A toy robot's leg hangs on steel pins from a frame in its pelvis. The part wanted is the inner half of the right thigh. Origin: the hip axis on the plane between the thigh's halves; positions are mm to the rear/up.

- The hip pin at 0/0 is the pivot. The link pin at 10.5/−6 is fixed in the frame. Both have 4.3 mm shanks and 6 mm collars that sit inside the thigh, 13.6 mm inward.
- The thigh must stop at 12° each way.
- A peg with a 4 mm shank and the same collar sits at −10/0 and moves with the thigh.
- The frame's end face is 15.6 mm inward. The robot's belt is 15 mm above the hip.
- A motor plug, 5.9 × 4.5 mm, must pass into the pelvis.
- The knee pin, 3 mm, is at 0/−31; the shin's hub begins 12.3 mm inward, and the 21.4 mm disc that carries it 14.9 mm inward.
- A link, 3.8 mm thick and centred on the plane between the halves, runs inside the thigh from the link pin to a pin in the shin at 10.5/−37. It and the motor's two wires leave the thigh behind the knee.
- The outer half has 5 mm bosses at −8.5/−14.5 and −5.8/6.2, their tips 1 mm outward.
- A foot may be pushed sideways with 20 N, 117 mm below the hip.
- 100,000 a year.

The fixed link pin can serve as the stop. It passes through a curved slot, 4.7 mm wide, on a 12.1 mm radius about the hip. The slot's ends meet the 4.3 mm shank at 12° each way, so no extra part is needed.

The hip hole is 4.38 mm, a close running fit, because play here shows as a loose leg. The side face lies 15.3 mm inward, 0.3 mm from the frame. Collars behind the 1.6 mm wall keep the thigh from pulling off its pins.

The top needs care. It stands 13.7 mm above the hip, and square corners would rise to about 17 mm in the swing and strike the belt. Corners of 13 mm radius keep the highest point at 14.6 mm.

A 7.6 mm hole passes the plug, which measures 7.4 mm across its corners. The part is moulded in ABS. Wells for the screws open on this hidden side and end in cups for the outer half's bosses, and a lip aligns the seam.

The part in build123d (millimetres):

```python
"""Right inner thigh. x points to the rear, y up from the floor with the hip axis at y = 127, and z inward from the plane between the halves."""

import math
from functools import cache, partial
from build123d import *

WALL = 1.6
SEAM = 0.1  # the outer edge of each half stands back from the parting by this, and shows as a line
LIP_H, LIP_PLAY = 0.7, 0.1  # the half with the screw wells reaches this far past the parting, and seats in a rebate of the other
PIN_DRAFT = 0.75
BORE_DRAFT = 0.55
PLAY = 0.2  # between moulded faces that run
PIVOT_PLAY = 0.08  # of the legs' bores on their steel pins: the link's two eyes leave the torso under 1 degree of pitch
BOSS_D, PILOT_D, CLEAR_D = 5, 1.9, 2.5
WELL_D, WELL_BORE, WELL_FLOOR, WELL_CUP = 7.4, 5, 1.6, 1  # the cup at a well's end locates the boss
STAKE_D = 2.2
STAKE_LAND = 4.8
LEG_X, HIP_Z, KNEE_Z, STRIDE = 36, 127, 96, 12
LINK_BACK, LINK_DOWN = 10.5, 6  # the link lies behind and below the thigh's own pivots
PEG_R = 10
PEG_D = 3
PEG_SHANK = 4
THIGH = [(-16.5, KNEE_Z, 0), (6, KNEE_Z, 0), (17.5, 101, 0), (17.5, 140.7, 13), (-16.5, 140.7, 13)]
THIGH_IN, THIGH_OUT, THIGH_SLOPE, THIGH_EDGE = 15.3, 13.4, 7.5, 3  # the outer side slopes, and has this depth half way up
THIGH_PANELS = [(-17.8, 96.2, 118.5, 7.6), (-19, 97.3, 110.5, 5.9)]  # front, bottom, top, half width
THIGH_STAKES = [(2, 116, 10.5), (3, 133.5, 8.3)]
THIGH_SCREWS = [(-8.5, 112.5, 1), (-5.8, 133.2, 1)]
WIRE_HOLE = (6.5, 133, 7.6)  # the motor's JST PH plug is put through it before the thigh is closed
KNEE_DISC_R = 10.7
KNEE_IN = 12.3
KNEE_BARREL = 5.2
PIN_D = 3
HIP_PIN_D = 4
HIP_SHANK = 4.3
PIN_TAIL = 46


def tan(degrees):
    return math.tan(math.radians(degrees))


def polar(at, r, degrees):
    return at[0] + r * math.cos(math.radians(degrees)), at[1] + r * math.sin(math.radians(degrees))


def rect(x0, x1, y0, y1):
    return [(x0, y0), (x1, y0), (x1, y1), (x0, y1)]


def outline(points, z, inset=0, r=0):
    """A closed wire at height z, moved inward by inset. A third number of a point is its own corner radius."""
    turn = math.copysign(1, sum(a[0] * b[1] - a[1] * b[0] for a, b in zip(points, [*points[1:], points[0]])))
    corners = []
    for k, point in enumerate(points):
        before, here, after = (Vector(p[0], p[1], z) for p in (points[k - 1], point, points[(k + 1) % len(points)]))
        a, b = (here - before).normalized(), (after - here).normalized()
        mitre = Vector(0, 0, turn).cross(a + b) / (1 + a.dot(b))
        here, radius = here + mitre * inset, point[2] if len(point) > 2 else r
        if radius:
            convex = math.copysign(1, a.cross(b).Z * turn)
            radius = max(radius - convex * inset, 0.3)
            reach = radius * math.sqrt(mitre.length**2 - 1)
            corners.append((here - a * reach, here + mitre.normalized() * convex * radius * (mitre.length - 1), here + b * reach))
        else:
            corners.append((here,))
    edges = []
    for corner, following in zip(corners, [*corners[1:], corners[0]]):
        edges += [Edge.make_three_point_arc(*corner)] if len(corner) == 3 else []
        edges.append(Edge.make_line(corner[-1], following[0]))
    return Wire(edges)


def pad(points, z0, z1, inset=0, draft=1.0, r=0, bevel=None):
    """The outline at z0, drawn to z1 and narrowing by the draft; bevel is (across, along) at the far end."""
    levels = [(z0, 0), (z1, 0)] if bevel is None else [(z0, 0), (z1 - math.copysign(bevel[1], z1 - z0), 0), (z1, bevel[0])]
    return Solid.make_loft([outline(points, z, inset + more + abs(z - z0) * tan(draft), r) for z, more in levels], ruled=True)


def cushion(solid, edge):
    """The solid with the edge of its top face rounded."""
    return solid.fillet(edge, max(solid.faces(), key=lambda face: face.normal_at().Z).edges())


def post(at, tip, root, d, draft=PIN_DRAFT):
    """A round post or core pin along z: d across at its tip, thickening toward its root."""
    plane = Plane((at[0], at[1], tip), z_dir=(0, 0, root - tip))
    if not draft:
        return Solid.make_cylinder(d / 2, abs(root - tip), plane)
    return Solid.make_cone(d / 2, d / 2 + abs(root - tip) * tan(draft), abs(root - tip), plane)


def rib(points, tip, root, r=0):
    """A rib along z: the outline at its tip, thickening toward its root."""
    return pad(points, tip, root, draft=-PIN_DRAFT, r=r)


def box(x0, x1, y0, y1, z0, z1):
    return Solid.make_box(x1 - x0, y1 - y0, z1 - z0, Plane((x0, y0, z0)))


def turned(profile, axis=Axis.Z):
    """A solid of revolution from (radius, place along the axis)."""
    spot = {(0, 0, 1): lambda r, s: (r, 0, s), (1, 0, 0): lambda r, s: (s, r, 0), (0, 1, 0): lambda r, s: (r, s, 0)}[tuple(axis.direction)]
    return Solid.revolve(Face(Wire.make_polygon([spot(*p) for p in profile])), 360, axis)


def stroke(points, width):
    """The outline of a line of that width through the points."""
    ways = [(Vector(b) - Vector(a)).normalized() for a, b in zip(points, points[1:])]
    sides = [Vector(0, 0, 1).cross(a + b) / (1 + a.dot(b)) * width / 2 for a, b in zip([ways[0], *ways], [*ways, ways[-1]])]
    return [(p[0] + k * s.X, p[1] + k * s.Y) for k in (1, -1) for p, s in list(zip(points, sides))[::k]]


def whole(shapes):
    solids = [solid for shape in (shapes if isinstance(shapes, list) else [shapes]) for solid in shape.solids()]
    return solids[0] if len(solids) == 1 else Compound(solids)


def union(first, *others):
    return whole(first.fuse(*others)) if others else first


def less(first, *others):
    return whole(first.cut(*others)) if others else first


def common(first, second):
    return whole(first.intersect(second))


def floor_of(inset):
    """A half body starts at the seam; the room inside it reaches past the parting."""
    return -LIP_H if inset > 0 else SEAM


def layer(body, top):
    """What lies between the seam and that height."""
    return common(body, box(-100, 100, -100, 300, SEAM, top))


def rebate(form, wall=WALL):
    """The room for the other half's lip. form gives this half's body, moved in by any depth."""
    return common(form((wall - LIP_PLAY) / 2), box(-100, 100, -100, 300, -SEAM, LIP_H))


def lip(form, wall=WALL):
    """What fills the rebate in that body, turned over; it is hollowed together with its shell."""
    return common(layer(form(0), LIP_H + 2 * SEAM), form((wall + LIP_PLAY) / 2)).mirror(Plane.XY.offset(SEAM))


def boss(at, tip, d=BOSS_D, pilot=PILOT_D):
    """A boss that stands on a shell's inside and is cored down to its wall, with a lead-in."""
    return Pos(at[0], at[1], tip) * turned([(pilot / 2 + 0.25, 0), (d / 2 - 0.3, 0), (d / 2, 0.3), (d / 2 + 40 * tan(PIN_DRAFT), 40), (pilot / 2 - 40 * tan(BORE_DRAFT), 40), (pilot / 2, 0.3)])


def well(screw):
    """The body of a screw well; it reaches past the parting to its boss."""
    return Pos(*screw[:2]) * Rot(0, 0, 180 * (screw[0] < 0)) * post((0, 0), -screw[2] - WELL_CUP, 40, WELL_D)


def well_end(screw):
    return common(well(screw), box(screw[0] - 9, screw[0] + 9, screw[1] - 9, screw[1] + 9, -20, 1))


def well_bore(screw):
    """The driver's way in, the screw's hole, and the cup that takes the boss."""
    cup = BOSS_D / 2 + 0.1
    return Pos(screw[0], screw[1], -screw[2]) * turned([(0, -WELL_CUP - 1), (cup, -WELL_CUP - 1), (cup, 0), (CLEAR_D / 2, 0), (CLEAR_D / 2, WELL_FLOOR), (WELL_BORE / 2, WELL_FLOOR),
                                                        (WELL_BORE / 2 + 50 * tan(PIN_DRAFT), 50), (0, 50)])


def stake_land(at):
    return post(at, at[2], 40, STAKE_LAND)


def stake_hole(at):
    return post(at, at[2] - 1, 40, STAKE_D + 0.15, 0)


LINK_AT = (LINK_BACK, HIP_Z - LINK_DOWN)
HIP = (0, HIP_Z)
KNEE = (0, KNEE_Z)
THIGH_SIDE = Pos(0, (KNEE_Z + THIGH[-1][1]) / 2, THIGH_OUT) * Rot(-THIGH_SLOPE, 0, 0)
PEG = (-PEG_R, HIP_Z)


def over_thigh(height):
    return THIGH_SIDE * box(-50, 50, -50, 50, height, 40)


def thigh_form(inner, inset=0):
    floor = floor_of(inset)
    body = pad(THIGH, floor, THIGH_IN - inset, inset) if inner else less(pad(THIGH, floor, 20, inset), over_thigh(-inset))
    side, root = KNEE_IN - 0.3 - inset, THIGH[0][0] + 5
    panels = [pad([(front, low), (root, low), (root, high + root - front), (front, high)], floor, wide - inset, inset, bevel=(0.9, 0.9)) for front, low, high, wide in THIGH_PANELS]
    return less(union(cushion(body, THIGH_EDGE - inset), *panels, post(KNEE, side + 1, floor, 2 * (KNEE_BARREL - inset), 1)), post(KNEE, side, 30, 2 * (KNEE_DISC_R + 0.4 + inset), 1))


def thigh_notch():
    """The link and the motor's wires leave here."""
    return pad(rect(KNEE_BARREL + 0.8, 20, KNEE_Z - 4, KNEE_Z + 10), -1, 7.5)


@cache
def thigh(inner):
    with BuildPart() as half:
        add([thigh_form(True), lip(partial(thigh_form, False))] if inner else thigh_form(False))
        inside = [post(KNEE, KNEE_IN - 3.3, 20, 2 * KNEE_BARREL - 2)]
        if inner:
            add(less(thigh_form(True, WALL), *inside, *map(well, THIGH_SCREWS)), mode=Mode.SUBTRACT)
            add([*map(well_end, THIGH_SCREWS)])
            add([*map(well_bore, THIGH_SCREWS)], mode=Mode.SUBTRACT)
            with BuildSketch(Plane.XY.offset(THIGH_IN - WALL - 0.5)):
                reach, turn = math.dist(HIP, LINK_AT), -math.degrees(math.atan2(LINK_DOWN, LINK_BACK))
                swing = STRIDE - math.degrees(PLAY / reach)
                SlotArc(Edge.make_three_point_arc(*[polar(HIP, reach, turn + k * swing) for k in (-1, 0, 1)]), HIP_SHANK + 2 * PLAY)  # its ends stop the stride
                for at, d in ((HIP, HIP_SHANK + PIVOT_PLAY), (PEG, PEG_SHANK + PLAY), (WIRE_HOLE[:2], WIRE_HOLE[2])):
                    with Locations(at):
                        Circle(d / 2)
            extrude(amount=WALL + 1, mode=Mode.SUBTRACT)
        else:
            tail = PIN_TAIL - LEG_X  # bosses take the tails of hip pin and peg, and a rib keeps the link's pin in
            inside += [boss(at, tail - 3.5, d + 3, d + play + 0.05) for at, d, play in ((HIP, HIP_PIN_D, PIVOT_PLAY), (PEG, PEG_D, PLAY))]
            inside.append(rib(stroke([(LINK_AT[0] - 1.5, LINK_AT[1] - 2.7), (LINK_AT[0] + 1.5, LINK_AT[1] + 2.7)], 1.4), tail + PLAY, 20))
            inside += [post(at, tail + PLAY, 20, HIP_PIN_D + 0.4) for at in (HIP, LINK_AT)]  # the press drives both pins into the frame through these pads
            add(less(thigh_form(False, WALL), *inside, *[boss(screw, screw[2]) for screw in THIGH_SCREWS], *map(stake_land, THIGH_STAKES)), mode=Mode.SUBTRACT)
            add([rebate(partial(thigh_form, False)), *map(stake_hole, THIGH_STAKES)], mode=Mode.SUBTRACT)
        add([Pos(*KNEE) * bore(KNEE_IN - 3.3, KNEE_IN - 0.3, PIN_D + PIVOT_PLAY), thigh_notch()], mode=Mode.SUBTRACT)
    return half.part


def bore(z0, z1, d, blind=False):
    """A hole with a lead-in at each open end."""
    end = [(d / 2, z1)] if blind else [(d / 2, z1 - 0.3), (d / 2 + 0.15, z1)]
    return turned([(0, z0), (d / 2 + 0.15, z0), (d / 2, z0 + 0.3), *end, (0, z1)])


result = thigh(True)
```
